- Closes the rear of a motor's signal compartment against dust and coolant splash.
- The compartment's rim is 142 square with R22 corners. Its wall is 3 thick, so the opening is 136 across.
- Four M4 button-head screws, heads 7.6 across and 2.2 high, on a 165 circle on the diagonals, go into posts 12 across, level with the rim.
- A sponge gasket 1.5 thick lies on the rim and must be squeezed to 1.0. It leaves a 7.2 hole round each screw.
- Nothing inside stands beyond the rim.
- The only loads are the screws, the gasket and knocks in handling.
- 5,000 a year.

At 5,000 a year a pressure die casting in A380 gives the stops, lugs and recesses with no machining.

The gasket's squeeze shouldn't depend on how hard someone turns the screws. Round each screw hole a stop 7 across stands 1 mm proud, passes through the gasket's hole and lands on the post. The screws then pull metal to metal.

The plate is 4 mm thick and hollowed 1.5 mm from inside, which leaves 2.5. At the corners it is 2 mm thick, so the 2.2 mm screw heads end only 0.2 beyond the back face.

Four lugs, 16 long, reach inside the walls with about 0.4 mm of play a side. They hold the cover in place while the screws go in.

The model, in build123d:

```python
"""Rear cover."""

from build123d import *

FRAME, CORNER_R = 142, 22
BOLT_CIRCLE = 165
HALF, BOLT_R = FRAME / 2, BOLT_CIRCLE / 2
DIAGONAL = (45, 135, 225, 315)
RIB_DRAFT = 3
CASE_WALL = 3
GASKET_GAP = 1
STOP_D = 7
COVER_T, COVER_CORNER_T, COVER_FIELD = 4, 2, 48
COVER_WALL, COVER_HOLE, COVER_LUG = 2.5, 4.5, 3

field = 2 * (HALF - COVER_FIELD)
with BuildPart() as cover:
    with BuildSketch():
        RectangleRounded(FRAME, FRAME, CORNER_R)
    extrude(amount=COVER_T, taper=RIB_DRAFT)
    # The corners are set back for the screw heads
    with BuildSketch(Plane.XY.offset(COVER_CORNER_T)):
        with GridLocations(FRAME, FRAME, 2, 2):
            RectangleRounded(field, field, 10)
    extrude(amount=COVER_T, taper=-2 * RIB_DRAFT, mode=Mode.SUBTRACT)
    fillet([e for e in cover.edges() if abs(e.center().Z - COVER_CORNER_T) < 0.01 and abs(e.center().X) + abs(e.center().Y) < HALF + COVER_FIELD - 3], 0.6)
    # Hollow inside, with four lugs that locate it in the case
    with BuildSketch():
        Rectangle(FRAME - 18, FRAME - 18)
        with GridLocations(FRAME, FRAME, 2, 2):
            RectangleRounded(field + 8, field + 8, 14, mode=Mode.SUBTRACT)
    extrude(amount=COVER_T - COVER_WALL, taper=30, mode=Mode.SUBTRACT)
    with BuildSketch():
        with PolarLocations(HALF - CASE_WALL - 1.8, 4):
            RectangleRounded(3, 16, 1)
    extrude(amount=-COVER_LUG, taper=2 * RIB_DRAFT)
    # Stops under the screws, which set the gasket's squeeze
    with BuildSketch():
        with PolarLocations(BOLT_R, 4, DIAGONAL[0]):
            Circle(STOP_D / 2)
    extrude(amount=-GASKET_GAP, taper=RIB_DRAFT)
    with PolarLocations(BOLT_R, 4, DIAGONAL[0]):
        Hole(COVER_HOLE / 2, COVER_T)

result = cover.part
```
